This part closes the big end of a pump's connecting rod round an 80 mm crank pin, which is 42 mm wide with 5 mm fillets, and it holds half of an 80 x 84 x 31 mm bearing shell. From the pin's axis, where the joint with the rod lies, the rod has M10 threads at 52 mm to each side, for bolts with 16 mm heads and 11 mm ground shanks 26 mm long, of which at most 8 mm may enter the rod; the shell has a 6 mm tang, 5 mm long, at the joint, 9 mm off its middle, and two 6 mm oil holes 35 degrees to either side of the cap's crown. Delivery presses on the rod's half, so the cap sees only about 2 kN of inertia at 800 rpm; it dips into the oil sump at each turn and must feed the shell, and 900 are needed a year.

With only 2 kN to carry, the cap can be a plain ductile iron casting. What matters is that its bore stays true with the rod's, so the two are reamed, bolted and bored as a marked pair.

The 11.01 mm reamed holes fit the bolts' ground shanks, which locate the cap without dowels. The bolt seats stand 20 mm from the joint, so 6 mm of shank enters the rod. The width of 32 mm is what the pin leaves between its fillets.

The ring is 11 mm thick round the 84 mm bore; 5.4 mm remains beside the bolt seats, and 4.5 mm beside the bolt holes. Two 6 mm holes meet those in the shell. Each opens outwards in a 12 mm funnel that scoops oil as the cap dips. A round notch at the joint takes the shell's tang.

CAD program (CadQuery, mm):

```python
"""Rod cap."""

from math import cos, radians, sin

import cadquery as cq

SIDES = (-1, 1)
SPOT = {6: 11, 10: 18, 16: 26}
ROD_W = 32
BIG_BORE = 84
BIG_OD = 106
SHANK_T = 23
TANG_AT, TANG_D, TANG_L = (0, BIG_BORE / 2 - 1.2, 9), 6, 5
CAP_OIL_WAYS = [cq.Vector(cos(radians(35)), s * sin(radians(35)), 0) for s in SIDES]
CAP_OIL_D, FUNNEL_D = 6, 12  # the oil holes, and the funnels that scoop oil as the cap dips
CAP_SCREWS = (-52, 52)
CAP_HALF = 62
CAP_SEAT = 20
FIT_D = 11
FIT_HOLE = FIT_D + 0.01


def big_end(boss):
    """Half of a rod's big end, on the +x side of the split."""
    outline = cq.Sketch().rect(2 * boss, 2 * CAP_HALF).vertices().fillet(4)
    bosses = cq.Workplane("XY").placeSketch(outline).extrude(SHANK_T / 2, taper=2)
    end = cq.Workplane("XY").circle(BIG_OD / 2).extrude(ROD_W / 2, taper=2).union(bosses)
    half = cq.Workplane("XY").box(BIG_OD, 2 * BIG_OD, 2 * ROD_W, centered=(False, True, True))
    return end.intersect(half)


cap = big_end(CAP_SEAT + 2).mirror("XY", union=True)
cap = cap.cut(cq.Workplane("XY").circle(BIG_BORE / 2).extrude(ROD_W, both=True))
cap = cap.cut(cq.Workplane("YZ", origin=TANG_AT).circle(TANG_D / 2).extrude(TANG_L))

screws = [(y, 0) for y in CAP_SCREWS]
cap = cap.cut(cq.Workplane("YZ").pushPoints(screws).circle(FIT_HOLE / 2).extrude(CAP_SEAT))
cap = cap.cut(
    cq.Workplane("YZ", origin=(CAP_SEAT, 0, 0)).pushPoints(screws).circle(SPOT[10] / 2).extrude(60)
)

for way in CAP_OIL_WAYS:
    mouth = way * (BIG_OD / 2)
    plane = cq.Plane(origin=mouth, xDir=(0, 0, 1), normal=way * -1)
    cap = cap.cut(cq.Workplane(plane).circle(CAP_OIL_D / 2).extrude(BIG_OD / 2))
    funnel = cq.Solid.makeCone(FUNNEL_D / 2, FUNNEL_D / 2 - 4, 4, pnt=mouth, dir=way * -1)
    cap = cap.cut(cq.Workplane(obj=funnel))

result = cap
```
